- Closes the front of the outer knob on a privacy door set and lets a release tool in.
- Datum: the end of the core's tube, on the knob's axis; heights are positive outward. The tube is 28 mm outside and 26 mm inside, and the cap rests on it.
- The knob shell's lip is rolled over the cap after it is laid in. The lip bears on a 41.2 mm circle, 1.1 mm below the datum.
- The shell leaves 45.6 mm of room across where the cap's rounded edge meets its skirt, and 44 mm just under the lip.
- An 8 mm disc with the release slot turns on the axis under the cap, its face at +0.6 mm.
- The tool is flat and 3 mm wide.
- Touched by hands, in bathroom steam; dark bronze look. The knob's pull and twist bypass it.
- 200,000 a year.

The cap carries only the press of a hand, so thin sheet is enough: 0.61 mm stainless 304, drawn, pierced and finished dark.

It is a shallow dome of 70 mm radius, 42.8 mm across. The curve drops from the tube to the lip's lower circle and gives the thin sheet stiffness. It also lifts the middle clear of the turning disc by 0.7 mm. The edge is rounded to 1.5 mm and runs into a plain skirt about 2 mm long, which stiffens the rim while the lip is rolled. The lip covers 0.8 mm of the edge all round.

A single 4 mm hole on the axis gives the 3 mm tool 0.5 mm on each side. Being central, it lines up with the slot at any position of the knob.

The part in CadQuery (millimetres):

```python
"""Outer cap. Z runs outward on the knob's axis; the datum, the end of the core's tube, is at z = 59."""

import math

import cadquery as cq

TRIM_T = 0.61
FACE_Z, CAP_R, CAP_EDGE, PINHOLE_D = 61, 70, 1.5, 4
CAP_D, SKIRT_Z = 42.8, 54.5  # rim of the cap, under the shell's lip


def dome_point(angle):
    """Point of the dome in the half section, at an angle from the axis."""
    return CAP_R * math.sin(angle), FACE_Z - CAP_R + CAP_R * math.cos(angle)


def cap_form():
    """The solid cap, from SKIRT_Z outward."""
    rim_angle = math.asin(CAP_D / 2 / CAP_R)
    return (
        cq.Workplane("XZ")
        .moveTo(0, SKIRT_Z)
        .lineTo(CAP_D / 2, SKIRT_Z)
        .lineTo(*dome_point(rim_angle))
        .threePointArc(dome_point(rim_angle / 2), (0, FACE_Z))
        .close()
        .revolve(360, (0, 0, 0), (0, 1, 0))
        .edges(cq.selectors.RadiusNthSelector(0))
        .edges(">Z")
        .fillet(CAP_EDGE)
    )


hole = PINHOLE_D

cap = cap_form().faces("<Z").shell(-TRIM_T)
cap = cap.cut(cq.Workplane("XY").circle(hole / 2).extrude(FACE_Z))

result = cap
```
